- The inner half of a clamp that closes a round air outlet, where an upper and a lower ABS shell meet.
- Datum: on the outlet's axis, where the shells' outer cone is 96 mm in diameter; outward is positive.
- Shells: 3 mm thick, tapering outward at 45 degrees, ending at +3 mm. Behind the cone their inside is at least 96 mm across.
- An outer collar presses both shells on to this part. Its hollow screw, M72 x 1.5, enters from outside and ends at -5 mm.
- The screw is tightened to 3 N m, which pulls with about 200 N.
- This part stays fixed in the lower shell when the upper one lifts off.
- Air with peroxide vapour, indoors.
- 800 a year.

The part has to stay in an ABS shell, so I make it of ABS as well and cement it in. The same plastic takes the same cement and grows equally with heat.

Its front is a 45 degree cone that fits the inside of the shells. The collar's pull then presses both lips against a matching face and centres them, where a square shoulder would touch them only along an edge. The cone runs from 95 mm in diameter down to 82.5 mm and stops at +2.5 mm, just inside the shells' ends.

At 12 mm long, the ring gives the screw about 7 mm of thread, and even the nose keeps 5 mm of wall outside it. A moulded ring would need an unscrewing core for the thread. Turned from tube, bore, cone and thread are cut in one chucking and run true to each other.

The model, in OpenSCAD:

```openscad
// Backing ring. Cemented into the lower shell's snout and tapped M72 x 1.5; the lips of both shells lie on its cone.

$fn = 192;

SHELL_T = 3;
SNOUT_PROFILE = [[110, 66], [160, 66], [220, 52], [232, 40]];  // distance from the head's axis, radius
SNOUT_END = 224;
BACKING_D = 95;
BACKING_NOSE = 2.5;
BACKING_L = 12;
BEZEL_THREAD = 72;

// Of the snout's 45 degree nose, at z from an outlet's origin; with inset, of its inside.
function nose_radius(z, inset = 0) =
    SNOUT_PROFILE[3][0] + SNOUT_PROFILE[3][1] - SNOUT_END - z - inset * sqrt(2);

back = BACKING_NOSE - BACKING_L;
shoulder = nose_radius(0, SHELL_T) - BACKING_D / 2;

module ring() {
    rotate_extrude()
        polygon([
            [BEZEL_THREAD / 2, back],
            [BACKING_D / 2, back],
            [BACKING_D / 2, shoulder],
            [nose_radius(BACKING_NOSE, SHELL_T), BACKING_NOSE],
            [BEZEL_THREAD / 2, BACKING_NOSE]
        ]);
}

ring();
```
